A wheelchair's drive wheel has a foam-filled tyre that can't be stretched over a rim's flange. One flange must therefore come off, and this part is that flange.

Requirements, from the rim's axis and its inboard face:

- The rim's face is a flat aluminium land from 208 to 227 mm in diameter. It has five M4 threads, 13 mm deep, evenly spaced on a 218.4 mm circle.
- The tyre's bead sits on a 229 mm diameter. The fixed flange on the far side is 256 mm across.
- Side load at the tyre when it slips sideways: 800 N, which may bear on one fifth of the ring.
- About 25 mm is free inboard of the rim's face.
- Removable with hand tools for a tyre change.
- Indoor use; ten a year.

A flat ring does this job, so it is laser-cut from 5052 sheet and tumbled to take the edges off where the tyre touches. Turning it from a solid blank would waste the whole middle.

Its outside diameter is 256 mm, like the fixed flange, so both beads get 13.5 mm of support. The hole is 204 mm, which covers the rim's land and leaves 7 mm between the screws' centres and the edge.

Thickness is 4 mm. If 800 N pushed at the very edge, 19 mm outside the screws' circle, a fifth of the ring would see 15 N m over 133 mm of length: about 42 MPa, far below the sheet's yield. With M4 x 12 screws it also leaves 8 mm of thread in the rim, twice the screw's diameter. The five holes are 4.5 mm.

The model, in CadQuery:

```python
"""Rim ring."""

import cadquery as cq

CLEAR = {3: 3.4, 4: 4.5, 5: 5.5, 6: 6.6, 8: 9}  # clearance holes to ISO 273
FLANGE_R = 128
RING_T = 4
RIM_BORE_R = 104
RIM_SCREW_R = 109.2
SPOKES = 5

outside = FLANGE_R
inside = RIM_BORE_R - 2

result = (
    cq.Workplane("XY")
    .circle(outside)
    .circle(inside)
    .extrude(RING_T)
    .polarArray(RIM_SCREW_R, 0, 360, SPOKES)
    .circle(CLEAR[4] / 2)
    .cutThruAll()
)
```
